We need the outer skin of the electronics housing across the bow of a small catamaran. It keeps spray and knocks off the units inside; the housing may drain.

Datum: x aft from the bow, w from the centre line, z up from the keel.
- Deck plates: z 654 to 662, edges at x 107 and w ±606, corners cut at 45° by 114. Hide these edges, with about 4 mm of air.
- Roof of the tunnel (4 mm 5052 sheet): front edge at x 103. Rear wall (same sheet): x 463 to 467, out to w ±610, up to z 912. Both stay joined to the skin for good.
- Tunnel mouth: keep w ±390 clear up to z 720.
- Lid: its rim hangs outside the skin. Six M4 screws at z 902: w ±250 and ±410 in front, x 340 on each side.
- An M12 vent at z 810 on the centre line.

Sixty a year, outdoors on salt water.

The skin has to follow the decks' cut corners and be welded to 5052 sheet, so it is 5052 too: 3 mm, laser-cut and folded, then painted after welding. At 60 a year no tool is worth having.

One strip about 1.8 m long makes both sides, both corners and the front with four 45° bends, so there is no seam at the bow. Inside bend radius is 4.5 mm. Its inner faces at x 103 and w ±610 meet the roof's edge and the rear wall directly, which leaves 4 mm round the decks and 7 mm at their cut corners.

It runs from z 654, level with the decks' underside, to z 912, the top of the rear wall. A notch 780 wide and 66 high opens the mouth.

An M4 thread in 3 mm sheet would have only four turns, so the six screw places are 6 mm holes for rivet nuts. The vent gets a 12.5 mm hole.

The model, in CadQuery:

```python
"""Bridge shell."""

from math import radians, tan
import cadquery as cq

RIVET_NUT = {4: (6, 9), 5: (7, 12)}  # outside diameter and length as set; for screws in sheet and tube too thin to tap
BEND = 1.5  # inside bend radius, in sheet thicknesses
HULL_TOP = 650
SEAL_SQUEEZED = 4
SKIN = 3
SKIRT = HULL_TOP + SEAL_SQUEEZED
BODY_OUT = 613
VENT_HOLE = 12.5
BRIDGE_FRONT = 100
BRIDGE_BACK = 467
BRIDGE_TOP = 920
BRIDGE_CHAMFER = 114
MOUTH_W, MOUTH_Z, BOW_VENT_Z = 390, 720, 810
SHELL_TOP = BRIDGE_TOP - 8
LIP_SCREW_Z, LIP_SCREWS_Y, SIDE_SCREW_X = 902, (-410, -250, 250, 410), 340


def bridge_plan(inset):
    """The bridge's outline, from its starboard end round the bow, so far inside the shell's outer face."""
    front, out, slant = BRIDGE_FRONT + inset, BODY_OUT - inset, inset * tan(radians(22.5))
    half = [(BRIDGE_BACK, out), (BRIDGE_FRONT + BRIDGE_CHAMFER + slant, out), (front, BODY_OUT - BRIDGE_CHAMFER - slant)]
    return half + [(x, -y) for x, y in half[::-1]]


def bridge_block(inset, radius):
    """The bridge's outline as a solid block, its bends rounded."""
    return (
        cq.Workplane("XY", origin=(0, 0, SKIRT))
        .polyline(bridge_plan(inset))
        .close()
        .extrude(SHELL_TOP - SKIRT)
        .edges("|Z and (not >X)")
        .fillet(radius)
    )


shell = bridge_block(0, (BEND + 1) * SKIN).cut(bridge_block(SKIN, BEND * SKIN))

mouth = cq.Workplane("XY", origin=(BRIDGE_FRONT, 0, MOUTH_Z - 50)).box(20, 2 * MOUTH_W, 100)
bow = cq.Workplane("YZ", origin=(BRIDGE_FRONT, 0, 0))
lip_holes = bow.pushPoints([(y, LIP_SCREW_Z) for y in LIP_SCREWS_Y]).circle(RIVET_NUT[4][0] / 2).extrude(SKIN)
side_holes = (
    cq.Workplane("XZ")
    .center(SIDE_SCREW_X, LIP_SCREW_Z)
    .circle(RIVET_NUT[4][0] / 2)
    .extrude(BODY_OUT, both=True)
)
vent = cq.Workplane("YZ", origin=(BRIDGE_FRONT, 0, BOW_VENT_Z)).circle(VENT_HOLE / 2).extrude(SKIN)

result = shell.cut(mouth).cut(lip_holes).cut(side_holes).cut(vent)
```
